Two driven rollers press a tree stem up against the frame of a harvester head. This undriven roller takes that force and lets the stem run through.

- Stems of 70 to 450 mm run across it at up to 4 m/s and should tend toward its middle.
- Force on the roller: about 30 kN.
- It turns on two sealed bearings, 72 mm outside and 28 mm wide, on a fixed 35 mm axle. The bearings' outer faces are 160 mm apart, and a spacer of 45 mm diameter lies between their inner rings.
- It works through an opening in the frame's belly plate, 168 mm across the head and 140 mm along the stem. The plate's lower face is 50 mm below the axle, and the stem must not rub on it.
- Bark, resin, water, -30 to +50 °C.
- One per head, 60 heads a year.

To centre the stem, the roller has a waist: 120 mm over the middle 40 mm, widening in cones to 130 mm at the ends. At the waist it stands 60 - 50 = 10 mm below the belly plate, so the stem runs on the roller.

It is 160 mm long, flush with the bearings, and leaves 4 mm at each side of the opening. The 130 mm diameter leaves 5 mm before and behind, even at its widest.

S355 thick-walled tube is turned outside and bored inside, which wastes less steel than solid bar. Each end has a bearing seat 28 mm deep, bored 0.02 mm under 72 for a press fit, because the load moves round the outer ring. Between the seats the bore is 65 mm, so each bearing has a 3.5 mm shoulder and the spacer stays clear.

Bending is slight: 30,000 × 132 / 4 over 155,000 mm³ gives 6 MPa. The wall is there for wear and dents.

The model, in build123d:

```python
"""Inner roller."""

import math
from build123d import *

SEAT_FIT = 0.02  # off a bearing's seat, N7
LEAD = 1  # lead-in chamfers
IDLER_W = 160
IDLER_D = 130
IDLER_WAIST_D = 120
IDLER_BEARING = (35, 72, 28)


def rounded_path(corners, closed=False):
    """Lines and arcs along corners (x, y) or (x, y, radius)."""
    points, stops = [Vector(c[0], c[1]) for c in corners], []
    for k, (corner, p) in enumerate(zip(corners, points)):
        if len(corner) < 3 or not corner[2] or not closed and k in (0, len(points) - 1):
            stops.append((p, None, p))
            continue
        back, on = (points[k - 1] - p).normalized(), (points[(k + 1) % len(points)] - p).normalized()
        half = math.radians(back.get_angle(on)) / 2
        reach = corner[2] / math.tan(half)
        stops.append((p + back * reach, p + (back + on).normalized() * corner[2] * (1 / math.sin(half) - 1), p + on * reach))
    edges = []
    for (start, middle, end), after in zip(stops, stops[1:] + [stops[0] if closed else None]):
        if middle is not None:
            edges.append(Edge.make_three_point_arc(start, middle, end))
        if after and (after[0] - end).length > 1e-6:
            edges.append(Edge.make_line(end, after[0]))
    return edges


def upright(edges):
    face = Face(Wire(edges))
    return face if face.normal_at().Z > 0 else -face


def outline(corners):
    """A polygon with rounded corners."""
    return upright(rounded_path(corners, closed=True))


def spun(profile):
    """Turns a half section, given as (diameter, z) or (diameter, z, radius), about Z."""
    revolve(Plane.XZ * outline([(d / 2, *rest) for d, *rest in profile]), Axis.Z)


def bearing_sleeve(seat, depth, clear, z0, z1):
    """The corners of a bore with a bearing seat at each end, from z1 back to z0."""
    seat -= SEAT_FIT
    return [(seat + LEAD, z1), (seat, z1 - LEAD / 2), (seat, z1 - depth), (clear, z1 - depth), (clear, z0 + depth), (seat, z0 + depth), (seat, z0 + LEAD / 2), (seat + LEAD, z0)]


half = IDLER_W / 2
with BuildPart() as roller:
    spun([(IDLER_D - 4, -half), (IDLER_D, 2 - half), (IDLER_D, 15 - half), (IDLER_WAIST_D, -20), (IDLER_WAIST_D, 20), (IDLER_D, half - 15), (IDLER_D, half - 2), (IDLER_D - 4, half),
          *bearing_sleeve(IDLER_BEARING[1], IDLER_BEARING[2], 65, -half, half)])

result = roller.part
```
